- The moving block of a screw-driven linear axis: it joins rail block, screw nut and whatever the axis carries.
- Datum: middle of the rail block's top face, which is 40 wide and 60 mm long.
- Rail block: four M3 threads on a 28 mm square, 3.8 mm deep.
- Screw: 8 mm, along the travel, 14 mm above the datum. Its nut has a 10.2 mm body 10 mm long, and a 22 mm flange 3.5 mm thick with two M3 clearance holes 16 mm apart.
- Carried stage: sits 35 mm above the datum; M4 screws at 28 mm across by 50 mm along, and two 4 mm dowels on the centreline, 50 mm apart.
- Worst load: 100 N down, 160 mm ahead and 135 mm to one side. Working thrust 30 N.
- Yearly need: 900, in instruments that stand in dry lab air.

All three neighbours meet in one block, 40 x 62 x 35 mm, milled from 6061 and anodised. Top, underside and nut seat take three set-ups.

The worst load puts 100 x 160/28/2 = 286 N and 100 x 135/28/2 = 241 N on the most loaded M3 screw, 527 N together. These screws go down from the top through 8 mm deep counterbores. An M3x30 then reaches 3 mm into the rail block's 3.8 mm threads, and its head stays below the carried stage.

The screw runs through a 10.5 mm bore. The nut's flange sits in a recess 23 mm across and 7 mm deep, so flange and screw heads stay within the block's length. The recess comes within 9.5 mm of the top, so the press-fit dowel holes stop at 6 mm and leave 3.5 mm of metal. The M4 threads stand beside the recess, at 14 mm from the centreline.

The part in CadQuery (millimetres):

```python
"""Saddle. The travel is along Y; the brief's datum, the rail block's top face, lies at z = 21."""

import cadquery as cq

DOWEL_PRESS = 3.98
SADDLE = (40, 62)
SCREW_Z = 35
AXIS_H = 56
RAIL_Z = 7
BLOCK_H = 14
BLOCK_HOLES = 14
SADDLE_HOLES = (14, 25)
SADDLE_DOWELS = [(0, -SADDLE_HOLES[1]), (0, SADDLE_HOLES[1])]
NUT_HOLES = 8
NUT_RECESS = 7
PITCH = {3: 0.5, 4: 0.7, 5: 0.8, 6: 1, 8: 1.25}
CLEAR = {3: 3.4, 4: 4.5, 5: 5.5}


def four(a, b):
    return [(i * a, j * b) for i in (-1, 1) for j in (-1, 1)]


def tap(spots, m, depth):
    """A blind thread, with its core hole three pitches deeper."""
    return spots.cboreHole(m - PITCH[m], m, depth, depth + 3 * PITCH[m])


bottom = RAIL_Z + BLOCK_H
body = (
    cq.Workplane("XY", origin=(0, 0, bottom))
    .box(*SADDLE, AXIS_H - bottom, centered=(True, True, False))
    .faces(">Y")
    .workplane(origin=(0, 0, SCREW_Z))
    .cboreHole(10.5, 23, NUT_RECESS)
)
nut_holes = (
    body.faces(">Y")
    .workplane(offset=-NUT_RECESS, origin=(0, 0, SCREW_Z))
    .pushPoints([(-NUT_HOLES, 0), (NUT_HOLES, 0)])
)
body = tap(nut_holes, 3, 7.5)

body = (
    body.faces(">Z")
    .workplane(origin=(0, 0, AXIS_H))
    .pushPoints(four(BLOCK_HOLES, BLOCK_HOLES))
    .cboreHole(CLEAR[3], 2 * 3, 8)
)
body = tap(body.pushPoints(four(*SADDLE_HOLES)), 4, 10)
result = body.pushPoints(SADDLE_DOWELS).hole(DOWEL_PRESS, 6)
```
